A pneumatic slide ends its stroke against soft stops that plug the mouths of its shaft bores. Design that stop; 6,000 are needed a year.

Depths are from the flat face round the bore:
- The bore is 15.88 mm, with a 0.5 mm lead-in and a 16.9 mm groove from 1.4 to 2.9 mm deep. A retaining ring begins at 3.9 mm and must not be touched.
- A 9.525 mm shaft slides through the middle and must not be dragged on. Coarse dirt should be kept out.
- The striking face meets the stop 3.2 mm in front of the bore's face.
- Two stops together take 0.058 J plus a steady 112 N, and may give 0.6 mm at most.
- It must stay in place for years, yet come out by hand tools. Light oil is present.

The stop has to absorb a blow, hold itself in and come out again, so it is one piece of 90 Shore A polyurethane. At 6,000 a year a mould pays.

A flange 19 mm across and 3.2 mm thick takes the blow. Its spigot is 16.2 mm in a 15.88 mm bore, a press fit. Plastics relax, so a 16.8 mm bead also snaps into the groove. The bead is low enough to strip out of the mould, and the spigot tapers beyond it to start the push.

The spigot ends 3 mm deep, 0.9 mm short of the retaining ring, which is more than the stop may give. At the outer face a lip of 9.8 mm bore, 0.8 mm long, scrapes off coarse dirt with 0.14 mm of clearance round the shaft. Behind it the bore widens to 10.6 mm.

The model, in FreeCAD:

```python
"""Bumper. The flange stands on z = 0, the beaded spigot below it; the lip in its face scrapes the shaft."""

import FreeCAD as App
import Part
from FreeCAD import Vector

EDGE = 0.3  # edge break
LEAD_IN = 0.5
BUMPER_D, BUMPER_T = 19, 3.2
BUMPER_SPIGOT_D, BUMPER_SPIGOT_L = 16.2, 3  # it ends further from the retaining ring than a bumper gives
BEAD_D, BEAD_AT, BEAD_LAND = 16.8, 1.6, 0.4  # on the spigot; it keeps the bumper in when its press fit has relaxed
BUMPER_LIP_D, BUMPER_LIP_L, BUMPER_RELIEF_D = 9.8, 0.8, 10.6  # the lip scrapes off coarse dirt and doesn't drag


def half_section(points):
    """Face of a turned shape from its (radius, z) corners, to revolve about Z."""
    corners = [Vector(x, 0, z) for x, z in points]
    return Part.Face(Part.makePolygon(corners + corners[:1]))


def rim(part, d, z):
    """The round edges of diameter d at height z."""
    return [e for e in part.Edges
            if isinstance(e.Curve, Part.Circle) and abs(2 * e.Curve.Radius - d) < 1e-3
            and abs(e.Curve.Center.z - z) < 1e-3 and abs(e.Curve.Axis.z) > 0.99]


r = BUMPER_SPIGOT_D / 2
flange = Part.makeCylinder(BUMPER_D / 2, BUMPER_T)
flange = flange.makeFillet(EDGE, rim(flange, BUMPER_D, BUMPER_T))
spigot = half_section([(0, 0), (r, 0), (r, -BEAD_AT), (BEAD_D / 2, -BEAD_AT), (BEAD_D / 2, -BEAD_AT - BEAD_LAND),
                       (r - LEAD_IN, -BUMPER_SPIGOT_L), (0, -BUMPER_SPIGOT_L)]).revolve(Vector(0, 0, 0), Vector(0, 0, 1), 360)
bore = half_section([(0, BUMPER_T), (BUMPER_LIP_D / 2, BUMPER_T), (BUMPER_LIP_D / 2, BUMPER_T - BUMPER_LIP_L),
                     (BUMPER_RELIEF_D / 2, -BUMPER_SPIGOT_L), (0, -BUMPER_SPIGOT_L)]).revolve(Vector(0, 0, 0), Vector(0, 0, 1), 360)

result = flange.fuse(spigot).removeSplitter().cut(bore).removeSplitter()
Part.show(result)
```
